One of a robot's wrist motors drives its shaft through a single pair of spur gears. Design the gear on the motor. Distances run from the motor shaft's shoulder.

- Motor shaft: 19 mm across, 23 mm long from the shoulder, with a 6 mm wide key and an M6 thread in its end.
- Mating wheel: module 2, 74 teeth, 20 degrees, hardened, with teeth from 38 to 52 mm. Centre distance 122 mm.
- Another wheel turns close by, from 55 mm onward; the teeth must stay short of it.
- Torque 8 N m rated, 24 N m peak, both ways; up to 4,000 rpm.
- Runs in grease. Little backlash, since it shows at the tool.
- 1,500 needed a year.

Centre distance and wheel fix the tooth count: 2 x 122 / 2 - 74 = 48 teeth, on a 96 mm pitch circle. The teeth are 14 mm wide, like the wheel's, and end at 52 mm, which leaves 3 mm to the neighbouring wheel.

Strength is no problem. At 24 N m the tooth force is 24 / 0.048 = 500 N, or about 45 MPa at the tooth root. Wear and backlash matter more, so the gear is hobbed in 16MnCr5, case hardened and ground, with the teeth thinned only for a total backlash of 0.15 mm in the pair.

The teeth lie well beyond the end of the 23 mm shaft. A slim hub of 34 mm carries them there, which makes the gear 52 mm long. The 19 mm bore runs right through, so that a long M6 screw with a washer on the toothed end reaches the shaft's thread and clamps the gear to the shoulder. The keyway is broached through, and 4.7 mm of hub remains over it.

The part in CadQuery (millimetres):

```python
"""J5 pinion."""

import math
import cadquery as cq


class Gear:
    """Spur gear. z = 0 is the end of the hub, the teeth lie at the other end."""

    def __init__(self, module, teeth, width, length, bore, hub=0):
        self.module = module
        self.teeth = teeth
        self.width = width
        self.length = length
        self.bore = bore
        self.hub = hub


LEAD = 0.6
KEYS = {19: (6, 6, 3.5)}
KEY_TOP_GAP = 0.3
GEARS = {"J5 pinion": Gear(2, 48, 14, 52, 19, 34)}
BACKLASH, PRESSURE_ANGLE = 0.15, 20


def keyway(bore, start, end):
    """The slot in a hub, toward +x."""
    width, height, sunk = KEYS[round(bore)]
    top = bore / 2 + height - sunk + KEY_TOP_GAP
    return cq.Workplane("XY", origin=(0, 0, start)).box(top, width, end - start, centered=(False, True, False))


def tooth_half_angle(module, teeth, r, backlash):
    """Half the angle that an involute tooth takes at radius r."""
    alpha = math.radians(PRESSURE_ANGLE)
    base = module * teeth / 2 * math.cos(alpha)
    here = math.acos(base / max(r, base))
    return (math.pi * module / 2 - backlash) / (module * teeth) + math.tan(alpha) - alpha - math.tan(here) + here


def toothed(gear, start):
    """The outline of a spur gear, with a tooth on +x."""
    pitch = gear.module * gear.teeth / 2
    root, tip = pitch - 1.25 * gear.module, pitch + gear.module
    middle = (root + tip) / 2

    def point(k, r, side):
        a = 2 * math.pi * k / gear.teeth + side * tooth_half_angle(gear.module, gear.teeth, r, BACKLASH / 2)
        return r * math.cos(a), r * math.sin(a)

    profile = cq.Workplane("XY", origin=(0, 0, start)).moveTo(*point(0, root, -1))
    for k in range(gear.teeth):
        if k > 0:
            profile = profile.lineTo(*point(k, root, -1))
        profile = (
            profile.threePointArc(point(k, middle, -1), point(k, tip, -1))
            .lineTo(*point(k, tip, 1))
            .threePointArc(point(k, middle, 1), point(k, root, 1))
        )
    return profile.close()


gear = GEARS["J5 pinion"]

spur = (
    cq.Workplane("XY")
    .circle(gear.hub / 2)
    .extrude(gear.length - gear.width)
    .union(toothed(gear, gear.length - gear.width).extrude(gear.width))
    .faces("<Z")
    .workplane(origin=(0, 0, 0))
    .hole(gear.bore)
)
spur = spur.faces("<Z").edges(cq.selectors.RadiusNthSelector(0)).chamfer(LEAD)

result = spur.cut(keyway(gear.bore, -1, gear.length + 1))
```
